- Carries the front foot of a robot arm on a welded steel pedestal. Two other seats, 25 mm high, carry the rear feet, and all three tops must lie in one plane.
- Datum: the axis of the foot's M16 screw, 250 mm in front of the arm's axis.
- The screw reaches 22 mm below the foot's face and is tightened to 200 N m.
- The foot is about 150 mm wide 58 mm behind the datum, and narrows to 60 mm at its tip, 28 mm in front.
- A sheet cover under the arm has a round edge of 203 mm radius about the arm's axis. It and its screw heads hang below the foot's face and must stay free.
- Below lies a 19 mm steel top plate with a 20 mm hole on the datum. It ends 30 mm in front.
- A pad 4.8 mm thick is welded to the plate on each side of the seat. Its inner edge lies 80 mm from the line through the datum and the arm's axis, and runs from 34 to 126 mm behind the datum.
- Peak tilting load: 3.7 kN m over 375 mm between front and rear feet.
- 200 a year.

The tilting load lifts the foot with 3.7 / 0.375 ≈ 10 kN. The screw clamps with about 200 / (0.2 × 0.016) = 62 kN, so the joint stays closed.

The seat is milled from a block of S235, which welds readily to the top plate. Its outline follows the foot with about 6 mm to spare at the sides of the tip: 72 mm wide in front and 168 mm at the back between sharp corners, which rounding brings down to 152 mm at the back. The back is hollowed on a 200 mm radius and passes the cover's edge by 4 mm. A plain rectangular block reaching as far back would run under the cover and lift it.

The rear corners are rounded by 8 mm, which leaves 4 mm to the pads on the plate. Rounded by only 4 mm, they would come within 0.1 mm of the pads. That would leave no room for a weld or for a pad slightly out of place.

At 25 mm high it matches the rear seats and gives the screw 22 mm of thread. The thread goes right through, so the tap runs out into the plate's hole. Welding pulls the plate out of flat, so facing and tapping wait until all three seats are welded on and are done together.

CAD program (CadQuery, mm):

```python
"""Front seat."""

import cadquery as cq

SEAT_H = 25
FOOT_X = 500 / 2
FOOT_TIP = 278


def front_seat_blank(height):
    # its hollow back clears the base's bottom cover, and its rounded rear corners clear the pads
    corners = [(192, -84), (FOOT_TIP, -36), (FOOT_TIP, 36), (192, 84), (214, 0)]
    return (
        cq.Workplane("XY")
        .polyline([(x - FOOT_X, y) for x, y in corners])
        .close()
        .extrude(height)
        .edges("|Z and <X")
        .fillet(8)
        .edges("|Z and >X")
        .fillet(12)
        .edges("|Z")
        .edges(cq.selectors.NearestToPointSelector((214 - FOOT_X, 0, height / 2)))
        .fillet(200)
    )


# faced and tapped with the two rear seats
result = (
    front_seat_blank(SEAT_H)
    .faces(">Z")
    .workplane(origin=(0, 0, SEAT_H))
    .hole(16)
)
```
